- Seals the lid of a shallow vacuum chest on a robot's suction hand.
- Chest and lid are flat, 264 x 244 mm. The chest's opening is 224 x 200 mm in the middle, with 12 mm corners.
- Twelve M6 screws go through the rim: five along each long side, 11 mm from its edge, and one at the middle of each short side, 7.5 mm from its edge.
- A steel washer 11 mm across and 1.6 mm thick surrounds each screw and sets the gap.
- The chest works at 60 kPa below the air outside, on cold and dusty docks. The lid comes off for service.
- 50 a year.

The washers fix the gap at 1.6 mm, so the sheet must start thicker. Closed-cell foam of 2.4 mm is squeezed by a third, which takes up small unevenness between the two faces without relying on how hard the screws are tightened. Open cells would leak.

The outline and the 224 x 200 mm window follow the chest. Holes of 11 mm let the washers drop in and place the gasket while the lid goes on. On the long sides 5.5 mm of foam remains between a washer and the vacuum, and 7 mm on the short sides.

An O-ring would need a long milled groove. This is cut by laser from sheet, with no tool to pay for, and is simply replaced if it tears when the lid is lifted.

CAD program (CadQuery, mm):

```python
"""Chest gasket."""

import cadquery as cq

ROW_PITCH = 66
GRIP_W = 244
GASKET_FREE = 2.4
GASKET_HOLE = 11
MAIN_ROWS = 4
EDGE_Y = 111


def webs(rows):
    return [7.5, *(ROW_PITCH * k for k in range(1, rows)), ROW_PITCH * rows - 7.5]


CHEST_POCKET = (
    cq.Workplane("XY")
    .box(ROW_PITCH * MAIN_ROWS - 40, 200, GASKET_FREE, centered=(False, True, False))
    .edges("|Z")
    .fillet(12)
    .translate((20, 0, 0))
)
CHEST_SPOTS = [(x, y) for x in webs(MAIN_ROWS) for y in (-EDGE_Y, EDGE_Y)] + [(webs(MAIN_ROWS)[k], 0) for k in (0, -1)]

sheet = (
    cq.Workplane("XY")
    .box(ROW_PITCH * MAIN_ROWS, GRIP_W, GASKET_FREE, centered=(False, True, False))
    .edges("|Z")
    .fillet(4)
    .cut(CHEST_POCKET)
    .faces(">Z")
    .workplane(origin=(0, 0, 0))
    .pushPoints(CHEST_SPOTS)
    .hole(GASKET_HOLE)
)

result = sheet
```
